- Rigid core on which the soft neck of a water bag is clamped, under the filling opening of a cleaning robot.
- It is held in a stainless bridge, 3 mm thick, with a 50.4 mm hole. Datum: the bridge's underside.
- The bag's neck has a 50 mm bore and is pushed on from below, up to the bridge. A worm-drive clip 9 mm wide tightens round it, from 4 to 13 mm below the datum.
- Water comes from a filler with a 44 mm bore above and should not meet a narrower place.
- A foam seal lies on the bridge's top, so nothing may stand above that face.
- Constantly wet, with detergent nearby. 150 a year.

The clip needs something stiff to squeeze against, and a short piece of standard tube is the simplest answer. It is 304 stainless, 50 mm outside with a 2 mm wall, so it fits both the bridge's hole and the bag's neck without machining. The 46 mm bore is wider than the filler's 44 mm and doesn't hold the water back.

I saw it to 24 mm. Of that, 3 mm sits in the bridge, flush with its top, where it is welded. The other 21 mm hangs below and backs the clip over its full width, with 8 mm to spare under it.

After sawing it is tumbled. A burr would cut the soft neck as it is pushed on.

The model, in build123d:

```python
"""Neck tube. z = 0 is its lower end; the bridge's underside, the datum, is at z = 21."""

from build123d import *

PIPE_WALL = 2
NECK_HOLE = 50
NECK_TUBE_L = 24


def drilled(*groups):
    """Round holes as a sketch: each group is (diameter, spots)."""
    with BuildSketch() as sketch:
        for d, spots in groups:
            with Locations(*[tuple(spot) for spot in spots]):
                Circle(d / 2)
    return sketch.sketch


def plate(shape, thickness, *holes):
    """A flat piece from its outline and its groups of holes."""
    with BuildPart() as part:
        with BuildSketch():
            add(shape)
            if holes:
                add(drilled(*holes), mode=Mode.SUBTRACT)
        extrude(amount=thickness)
    return part.part


result = plate(Circle(NECK_HOLE / 2), NECK_TUBE_L, (NECK_HOLE - 2 * PIPE_WALL, [(0, 0)]))
```
